This deck carries three circuit boards in the tower of a small mobile robot. The datum is the robot's centre, x to the right and y forwards.

- Four brackets hold it from below, with M3 threads at x ±56, y −42 and +14.
- Power board: 88 × 56 mm, centred on (0, −22), holes 80 × 48 apart.
- Two driver boards: 64 × 46 mm, centred on (±36, 49), holes 56 × 38 apart.
- All board holes take M3 screws. The boards need 8 mm of air below them and must unscrew from above.
- Four motor leads come up from below between the power board and the drivers.

The posts' inner faces are at x ±73. The battery strap is at y −62, and a moving beam passes at y 86. Pushing in a plug can load the front board holes with 40 N. We need two a year.

A flat plate does this job, so I cut it by laser from 2 mm 5052-H32 and paint it. It measures 145 × 130 mm: 0.5 mm clear of each post, 10 mm clear of the strap and 8 mm clear of the moving beam.

Twelve 4.2 mm holes take self-clinching standoffs, so each board unscrews from above with no nut underneath. Four 3.4 mm holes match the brackets.

The leads pass through a 64 × 14 mm slot at y 16, in the 20 mm gap between the boards. Its bare edge would chafe them as the robot shakes, so a rubber edge strip goes round it before the leads do, and leaves 61 × 11 mm open. The slot is also where the deck is weakest, because it lies on the front bracket line. With 40 N at the front board holes, 54 mm ahead, the moment is 2.2 N m. On each side, 37 mm of sheet remains beside the slot and the screw hole. If one side takes it all, that is about 87 MPa. This alloy yields near 190 MPa, so 2 mm is enough.

The part in CadQuery (millimetres):

```python
"""Lower deck."""

import cadquery as cq

SIDES = (-1, 1)
CORNERS = [(-1, -1), (1, -1), (-1, 1), (1, 1)]
CLEAR = {2: 2.4, 2.5: 2.9, 3: 3.4, 4: 4.5, 5: 5.5}  # clearance holes by thread
DECK_T = 2
POST = 20
POST_X = 83
POST_YS = (-42, 14)
POST_IN = POST_X - POST / 2
BRACKET_INSERT = 17
DECK_HALF, DECK_R = POST_IN - 0.5, 6
LOWER_Y = (-52, 78)
DECK_SLOT = (64, 14)
DECK_SLOT_Y = 16
DECK_SCREWS = [(s * (POST_IN - BRACKET_INSERT), y) for y in POST_YS for s in SIDES]
STANDOFF_D = 4.2
POWER_SIZE, POWER_AT, DRIVER_SIZE, BOARD_MARGIN = (88, 56), (0, -22), (64, 46), 4
DRIVERS_AT = [(s * 36, 49) for s in SIDES]


def grid(w, h, u=0, v=0):
    return [(u + a * w / 2, v + b * h / 2) for a, b in CORNERS]


POWER_HOLES = grid(*(s - 2 * BOARD_MARGIN for s in POWER_SIZE))
DRIVER_HOLES = grid(*(s - 2 * BOARD_MARGIN for s in DRIVER_SIZE))
STANDOFFS = [(x + u, y + v) for (x, y), pattern in [(POWER_AT, POWER_HOLES), *((at, DRIVER_HOLES) for at in DRIVERS_AT)] for u, v in pattern]

result = (
    cq.Workplane("XY", origin=(0, LOWER_Y[0], 0))
    .box(2 * DECK_HALF, LOWER_Y[1] - LOWER_Y[0], DECK_T, centered=(True, False, False))
    .edges("|Z")
    .fillet(DECK_R)
    .faces(">Z")
    .workplane(origin=(0, 0, 0))
    .pushPoints(DECK_SCREWS)
    .hole(CLEAR[3])
    .pushPoints(STANDOFFS)
    .hole(STANDOFF_D)  # self-clinching standoffs
    .pushPoints([(0, DECK_SLOT_Y)])
    .slot2D(*DECK_SLOT)
    .cutThruAll()  # way for the motor leads
)
```
